At the very end of a submarine model, something must keep the propeller on its shaft and finish off the stern. The stainless shaft has an M8 thread that stands 9 mm out of the propeller hub's aft face, which is 18 mm across. A cross pin carries the torque, so only astern thrust, up to 40 N, pulls on this part. The shaft turns both ways at up to 2,000 rpm in fresh water. The part is in plain view at exhibitions, and comes off with an ordinary spanner when the propeller is changed. Five are made a year.

Forty newtons is nothing for an M8 thread, so appearance, corrosion and removal decide. A closed cap hides the thread's end and shields it from knocks. I turn it from brass, which stands fresh water and comes off a stainless thread without seizing, and paint it.

It is 15 mm across, inside the hub's 18 mm face, and 18 mm long. The blind M8 hole is 13 mm deep, so the 9 mm of thread can't reach the bottom before the nut clamps the hub. That leaves 5 mm of solid end, whose edge is coned from 15 to 11 mm to close the stern neatly.

Two flats, 13 mm apart and 8 mm long, are milled next to the hub for a spanner. The spanner has to go in between the hub's face and the shoulder where the flats end, and an ordinary 13 mm one can be about 7 mm thick. Flats of 6 mm would be 1 mm too short for it; 8 mm leave it 1 mm of play. A full hexagon would look like a bolt. Because the shaft reverses, the nut goes on with threadlocker.

CAD program (FreeCAD, mm):

```python
"""Propeller nut."""

import FreeCAD as App
import Part
from FreeCAD import Vector

PROP_NUT_FLAT_L = 8  # an ordinary 13 mm spanner can be about 7 thick
PROP_SHAFT_D = 8
PROP_NUT_D, PROP_NUT_L, PROP_NUT_BORE, PROP_NUT_FLATS = 15, 18, 13, 13

nut = Part.makeCone((PROP_NUT_D - 1) / 2, PROP_NUT_D / 2, 0.5)
nut = nut.multiFuse([
    Part.makeCylinder(PROP_NUT_D / 2, PROP_NUT_L - 2.5, Vector(0, 0, 0.5)),
    Part.makeCone(PROP_NUT_D / 2, (PROP_NUT_D - 4) / 2, 2, Vector(0, 0, PROP_NUT_L - 2)),
]).removeSplitter()
nut = nut.cut(Part.makeCylinder(PROP_SHAFT_D / 2, PROP_NUT_BORE))
for y in (PROP_NUT_FLATS / 2, -PROP_NUT_FLATS / 2 - 2):
    nut = nut.cut(Part.makeBox(PROP_NUT_D, 2, PROP_NUT_FLAT_L, Vector(-PROP_NUT_D / 2, y, 0)))  # spanner flats

result = nut.removeSplitter()
Part.show(result)
```
